- Closes the rear of a servo motor, holds the rotor's rear bearing and carries the encoder. 100,000 a year.
- Datum: rear end of the motor's shell, z rearwards, angles from +x. Shell: 56.5 bore, 60 square, with 38.6 wide flats. A connector overhangs the top by 1 mm, 30 above the axis.
- Bearing 10 × 26 × 8, from z = −1 to 7, clamped in front by a 50.5 mm plate; three M3 screws on a 35 circle from 90°.
- Four M3 cap screws, 5.5 heads, on a 63.5 circle from 58.5°.
- Four M5 mounting screws hold the motor's front flange, on a 70 circle from 45°; their 4 mm key passes the bracket's corners.
- Encoder face at z = 9: cover bore 49, four M3 on a 59.2 circle from 28°; carrier 43.8 across, three M2.5 on a 38.4 circle from 30°; 2 mm dowel at (18.2, 0), shared with the plate.
- A 13 mm hub turns through the middle.
- Bearing load: 133 N radial, 158 N rearwards.
- IP65 at both joints, with O-rings of 1 and 1.5 mm cord.

The bracket has to hold a bearing true between two sealed joints, so I die-cast it in A380 and turn both sides.

- **Bearing.** The 26 mm seat ends at a 2 mm thick lip with a 21 mm hole, which takes the 158 N and clears the hub. The seat's front face is at z = −0.85, so the bearing stands 0.15 mm proud and the plate clamps the ring.
- **Joints.** Spigots of 56.46 and 48.85 mm centre the shell and cover. Their grooves squeeze the cords by 22 and 25%.
- **Outside.** It is 59.2 mm across, so it passes under the connector. A cap screw head reaches 16.6 + 2.75 = 19.3 mm from the centre line, just past the 19.2 mm half-flat, so a lug carries each head.
- **Casting.** Six cored pockets leave a 4 mm floor and pass round 6 mm screw bosses. The outside drafts 1.5° both ways from its parting line.

The model, in FreeCAD:

```python
"""Rear bracket."""

import math

import FreeCAD as App
import Part
from FreeCAD import Vector

TIE_PCD = 63.5
TIE_ANGLE = 58.5
LEAD_IN = 0.4
CAST_DRAFT = 1.5
CORE_DRAFT = 4
SINK = 2.24  # ISO 10642: the head across, in diameters
CLEAR = {2: 2.3, 2.5: 2.8, 3: 3.4}  # holes that screws pass
RECESS_R = 5.4
EDGE_R = 0.8
SHELL_END = 68
SHELL_BORE = 56.5
REAR_TIE_HOLE = 3.3
REAR_W = 59.2
REAR_RECESS = 19.2
REAR_T = 9
REAR_PARTING = 6.5
LUG_REACH = (20.6, 28.6)  # the seat of each tie screw stands out into the recess
SPIGOT_L = 3
SPIGOT_D = SHELL_BORE - 0.04
GROOVE_FROM = 0.7
GROOVE_W = 1.3
SEAL_GAP = 0.78
COVER_GROOVE_W = 2
COVER_SEAL_GAP = 1.12
RIM_L = 3.7
POCKET_OUT = 25
POCKET_R = 1.5
REAR_POCKET = (16.4, 2, 6.5)
BOSS_D = 6
REAR_BEARING = (10, 26, 8, 15.1)
REAR_BEARING_AT = 67
REAR_FLOOR = REAR_BEARING_AT + REAR_BEARING[2]
REAR_HOLE = 21
RETAINER_NIP = 0.15  # more than the bearing's width strays; 1 kN a screw springs the plate by this much
RETAINER_PCD = 35
RETAINER_SCREW = 3
DOWEL_D = 2
DOWEL_HOLE = (18.2, 0)
CARRIER_D = 43.8
NEST_D = CARRIER_D + 0.4
POST_R = 19.2
POST_ANGLE = 30
COVER_BORE = 49
RIM_D = COVER_BORE - 0.15
EAR_PCD = 59.2
EAR_ANGLE = 28

ORIGIN = Vector(0, 0, 0)
AXIS_Z = Vector(0, 0, 1)


def polar(radius, degrees):
    return radius * math.cos(math.radians(degrees)), radius * math.sin(math.radians(degrees))


def circle_of(radius, count, first):
    return [polar(radius, first + k * 360 / count) for k in range(count)]


TIE_HOLES = circle_of(TIE_PCD / 2, 4, TIE_ANGLE)
EAR_HOLES = circle_of(EAR_PCD / 2, 4, EAR_ANGLE)
POST_HOLES = circle_of(POST_R, 3, POST_ANGLE)
RETAINER_HOLES = circle_of(RETAINER_PCD / 2, 3, POST_ANGLE + 60)
BLIND_TAP = 6.8


def round_piece(*points):
    """A round piece from the (radius, z) corners of its half section."""
    corners = [Vector(x, 0, z) for x, z in points]
    section = Part.Face(Part.makePolygon(corners + corners[:1]))
    return section.revolve(ORIGIN, AXIS_Z, 360)


def spigot(d, seat, bore, root, way, length=SPIGOT_L, groove=GROOVE_W, gap=SEAL_GAP):
    """A spigot that centres in a seat, with its O-ring groove and lead-in."""
    r, floor, past = d / 2, seat / 2 - gap, GROOVE_FROM + groove
    steps = [(bore / 2, 0), (r, 0), (r, GROOVE_FROM), (floor, GROOVE_FROM), (floor, past), (r, past),
             (r, length - LEAD_IN), (r - LEAD_IN, length), (bore / 2, length)]
    return round_piece(*[(x, root + way * z) for x, z in steps])


def rounded(corners, z):
    """A closed wire at height z through square corners (x, y, radius)."""
    arcs = []
    for k, (x, y, r) in enumerate(corners):
        before, after = corners[k - 1], corners[(k + 1) % len(corners)]
        p = Vector(x, y, z)
        u = (Vector(before[0], before[1], z) - p).normalize()
        v = (Vector(after[0], after[1], z) - p).normalize()
        arcs.append((p + u * r, p + (u + v) * (r * (1 - math.sqrt(0.5))), p + v * r))
    edges = []
    for k, arc in enumerate(arcs):
        edges.append(Part.Arc(*arc).toShape())
        edges.append(Part.makeLine(arc[2], arcs[(k + 1) % len(arcs)][0]))
    return Part.Wire(edges)


def body_outline(width, recess, z, inset=0):
    """A square whose corners make way for the M5 mounting screws and their key."""
    w, s = width / 2 - inset, recess - inset
    edge, inner = EDGE_R - inset, RECESS_R + inset
    return rounded([(w, -s, edge), (w, s, edge), (s, s, inner),
                    (s, w, edge), (-s, w, edge), (-s, s, inner),
                    (-w, s, edge), (-w, -s, edge), (-s, -s, inner),
                    (-s, -w, edge), (s, -w, edge), (s, -s, inner)], z)


def lug_outline(z, inset=0):
    x, y = LUG_REACH
    left, right, low, high = x - 7 + inset, x - inset, y - 10 + inset, y - inset
    r = EDGE_R - inset
    return rounded([(left, low, r), (right, low, r), (right, high, r), (left, high, r)], z)


def sector_outline(inner, rib, z, inset=0):
    """The sector between two ribs, about the x axis."""
    r = POCKET_R - inset

    def corner(reach, turn):
        angle = 30 - math.degrees(math.asin((rib / 2 + POCKET_R) / reach))
        x, y = polar(reach, angle)
        points = []
        for a in (angle + turn, (angle + turn + 120) / 2, 120):
            dx, dy = polar(r, a)
            points.append(Vector(x + dx, y + dy, z))
        return points

    far = corner(POCKET_OUT - POCKET_R, 0)
    near = corner(inner + POCKET_R, 180)
    far_low = [Vector(p.x, -p.y, p.z) for p in far]
    near_low = [Vector(p.x, -p.y, p.z) for p in near]
    return Part.Wire([
        Part.Arc(far_low[0], Vector(POCKET_OUT - inset, 0, z), far[0]).toShape(),
        Part.Arc(far[0], far[1], far[2]).toShape(),
        Part.makeLine(far[2], near[2]),
        Part.Arc(near[2], near[1], near[0]).toShape(),
        Part.Arc(near[0], Vector(inner + inset, 0, z), near_low[0]).toShape(),
        Part.Arc(near_low[0], near_low[1], near_low[2]).toShape(),
        Part.makeLine(near_low[2], far_low[2]),
        Part.Arc(far_low[2], far_low[1], far_low[0]).toShape(),
    ])


def pockets(inner, rib, depth, bosses):
    """Six cored sectors between ribs, from z = 0 up; they pass round the screw bosses."""
    draft = depth * math.tan(math.radians(CORE_DRAFT))
    core = Part.makeLoft([sector_outline(inner, rib, 0), sector_outline(inner, rib, depth, draft)], True, True)
    core = core.makeFillet(0.6, [e for e in core.Edges if e.CenterOfMass.z > depth - 0.01])
    cores = Part.makeCompound([core.rotated(ORIGIN, AXIS_Z, 60 * k) for k in range(6)])
    return cores.cut([Part.makeCone(BOSS_D / 2, BOSS_D / 2 + draft, depth, Vector(x, y, 0)) for x, y in bosses])


def rear_pockets():
    return pockets(*REAR_POCKET, POST_HOLES + RETAINER_HOLES).translated(Vector(0, 0, -SPIGOT_L / 2))


def rear_plate():
    """The outside of the rear bracket, drafted both ways from its parting line."""
    slope = math.tan(math.radians(CAST_DRAFT))
    below, above = REAR_PARTING * slope, (REAR_T - REAR_PARTING) * slope
    parting = body_outline(REAR_W, REAR_RECESS, REAR_PARTING)
    lower = Part.makeLoft([parting, body_outline(REAR_W, REAR_RECESS, 0, below)], True, True)
    upper = Part.makeLoft([parting, body_outline(REAR_W, REAR_RECESS, REAR_T, above)], True, True)
    lug = Part.makeLoft([lug_outline(REAR_PARTING), lug_outline(REAR_T, above)], True, True)
    lugs = [lug.rotated(ORIGIN, AXIS_Z, 90 * k) for k in range(4)]
    return lower.multiFuse([upper] + lugs).removeSplitter()


def holes(places, radius, bottom, top):
    return [Part.makeCylinder(radius, top - bottom, Vector(x, y, bottom)) for x, y in places]


seat, mouth, floor = REAR_BEARING[1] / 2, REAR_BEARING_AT + RETAINER_NIP - SHELL_END, REAR_FLOOR - SHELL_END

rim = spigot(RIM_D, COVER_BORE, NEST_D, REAR_T, 1, RIM_L, COVER_GROOVE_W, COVER_SEAL_GAP)
rim = rim.makeChamfer(LEAD_IN, [e for e in rim.Edges if e.CenterOfMass.z > REAR_T + RIM_L - 0.01
                                and abs(e.Curve.Radius - NEST_D / 2) < 0.01])
bracket = rear_plate().multiFuse([spigot(SPIGOT_D, SHELL_BORE, 0, 0, -1), rim]).removeSplitter()

bracket = bracket.cut(round_piece(
    (0, -SPIGOT_L), (POCKET_OUT + 0.6, -SPIGOT_L), (POCKET_OUT + 0.4, mouth), (seat + LEAD_IN, mouth),
    (seat, mouth + LEAD_IN), (seat, floor), (REAR_HOLE / 2, floor), (REAR_HOLE / 2, REAR_T), (0, REAR_T)))
bracket = bracket.cut(rear_pockets())

bottom, top = -SPIGOT_L - 1, REAR_T + 1
clear_r, sink_r = CLEAR[RETAINER_SCREW] / 2, SINK * RETAINER_SCREW / 2
drills = holes(TIE_HOLES, REAR_TIE_HOLE / 2, bottom, top)
drills += holes(RETAINER_HOLES, clear_r, bottom, top)
drills += [Part.makeCone(clear_r, sink_r, sink_r - clear_r, Vector(x, y, REAR_T - sink_r + clear_r))
           for x, y in RETAINER_HOLES]
drills += holes(EAR_HOLES, 1.5, REAR_T - BLIND_TAP, top)
drills += holes(POST_HOLES, 1.25, REAR_T - BLIND_TAP, top)
drills += holes([DOWEL_HOLE], DOWEL_D / 2, bottom, top)

result = bracket.cut(drills).removeSplitter()
Part.show(result)
```
